Under our spraying quadcopter, a cross member ties the left and right landing legs together, front and rear. The same member carries a plate with the lance and the hanging hose.

From the member's middle, along its length: a round socket of 16.4 bore waits at each end, open at 193 and closed at 225. An M3 bolt crosses each socket at 207. The plate's two M4 bolts pass upright at 80 to each side, between saddle washers shaped for a 16 mm round. Seen along the member, the M3 bolts lie 59.6 degrees from the upright.

With the whole hose out and a 2.1 g pull-up, the plate puts 200 N on each member, half at each M4 bolt. Spray and detergent run over it. Every gram counts, and 200 a year are needed.

Sockets and saddles both ask for a 16 mm round, so only the wall and the material are open. I take drawn 6061-T6 tube with a 1.5 wall, sawn to 450 so that it reaches the floor of both sockets, then drilled and anodised.

The weakest places are the upright bolt holes, because they cut the top and bottom of the tube, where bending is greatest. The moment there is 100 N x (193 - 80) mm = 11.3 N m. With the hole taken out, the section modulus is about 144 mm³, so the stress is 78 MPa, roughly a third of the alloy's yield. A solid bar would weigh nearly three times as much for no need.

The upright holes are 4.2, close on the M4 bolts, to cut as little as possible. The end holes are 3.4 for M3. One jig drills all four at their 59.6 degrees.

CAD program (build123d, mm):

```python
"""Cross tube."""

from build123d import *

ARM_Z = 515
CLEAR = {3: 3.4, 4: 4.5, 5: 5.5, 6: 6.6}  # clearance holes
DECK_T, FRAME_H = 2, 60
LOW = ARM_Z - FRAME_H / 2
UNDER = LOW - DECK_T
SLEEVE_D = 46
LEG_CORNER = Vector(302, 442, SLEEVE_D / 2)  # where the lines of a leg and its skid meet
LEG_TOP = Vector(162, 172, UNDER)
BRACE_Z, BRACE_D, BRACE_WALL, BRACE_STOP, BRACE_BOLT = 210, 16, 1.5, 20, 38
LEG_WAY = (LEG_TOP - LEG_CORNER).normalized()
BRACE_AT = LEG_CORNER + LEG_WAY * ((BRACE_Z - LEG_CORNER.Z) / LEG_WAY.Z)
CRADLE_X = 80
CRADLE_HOLE = 4.2
CUT = Mode.SUBTRACT
BASE = (Align.CENTER, Align.CENTER, Align.MIN)


def at(point, way=(0, 0, 1), across=None):
    """A place whose z points along way."""
    return Location(Plane(origin=point, z_dir=way, x_dir=across))


def rod(d, start, end, mode=Mode.ADD):
    """A cylinder from one point to another; a bare number is a height on the z axis."""
    start, end = (Vector(0, 0, p) if isinstance(p, (int, float)) else Vector(p) for p in (start, end))
    with Locations(at(start, end - start)):
        Cylinder(d / 2, (end - start).length, align=BASE, mode=mode)


def bore(d, start, end):
    rod(d, start, end, CUT)


def pipe(d, wall, low, high):
    rod(d, low, high)
    bore(d - 2 * wall, low, high)


BRACE_UP = Vector(-LEG_WAY.Y, LEG_WAY.Z).normalized()  # upright, in the tube's own axes: z runs along the tube from its middle, and x along the M3 bolts

with BuildPart() as tube:
    pipe(BRACE_D, BRACE_WALL, BRACE_STOP - BRACE_AT.X, BRACE_AT.X - BRACE_STOP)
    with Locations((0, 0, BRACE_BOLT - BRACE_AT.X), (0, 0, BRACE_AT.X - BRACE_BOLT)):
        bore(CLEAR[3], (-BRACE_D, 0, 0), (BRACE_D, 0, 0))
    with Locations((0, 0, -CRADLE_X), (0, 0, CRADLE_X)):
        bore(CRADLE_HOLE, -BRACE_UP * BRACE_D, BRACE_UP * BRACE_D)

result = tube.part
```
